- Centres the turning upper body of a machine vise on its fixed base.
- Datum: the plane where body and base touch.
- Below it, the base has a 25 H7 bore through a hub 45 deep; a keyway takes the lowest 5. The pin stays in the base for good.
- Above it, the body has a blind 32 H7 bore, 13 deep. The body is lowered on and must turn by hand without shake.
- Two clamping bolts hold the body by friction during cutting, so the pin sees only side knocks while they are slack.
- Oiled by hand, some coolant.
- 1,000 a year.

One end must stay put and the other must turn, so the pin has two fits on one axis. It is turned from C45 bar with both diameters in one chucking, then ground, which keeps them in line.

The shank is 25.045, a press fit of 0.045 in the 25 bore. At 30 long it ends 15 above the base's underside, well clear of the keyway. The head is 31.95, leaving 0.05 of running play in the body. Its shoulder lands on the hub and sets the depth when pressing. The head is 12 high in a 13 deep bore, so the body rests on its seat and never on the pin.

Both ends have a 1 mm chamfer: one leads into the press fit, the other helps a heavy body find the pin.

The part in OpenSCAD (millimetres):

```openscad
// Pivot.

$fn = 96;

PLAY = 0.05;    // running fits
PRESS = 0.045;  // press fits
CHAMFER = 1;    // machined edges
PIVOT_D = 25;
PIVOT_L = 30;
PIVOT_HEAD_D = 32;
PIVOT_HEAD_H = 12;

module pivot() {
    r = (PIVOT_D + PRESS) / 2;
    head_r = (PIVOT_HEAD_D - PLAY) / 2;

    rotate_extrude()
        polygon([
            [0, -PIVOT_L],
            [r - CHAMFER, -PIVOT_L],
            [r, -PIVOT_L + CHAMFER],
            [r, 0],
            [head_r, 0],
            [head_r, PIVOT_HEAD_H - CHAMFER],
            [head_r - CHAMFER, PIVOT_HEAD_H],
            [0, PIVOT_HEAD_H]
        ]);
}

pivot();
```
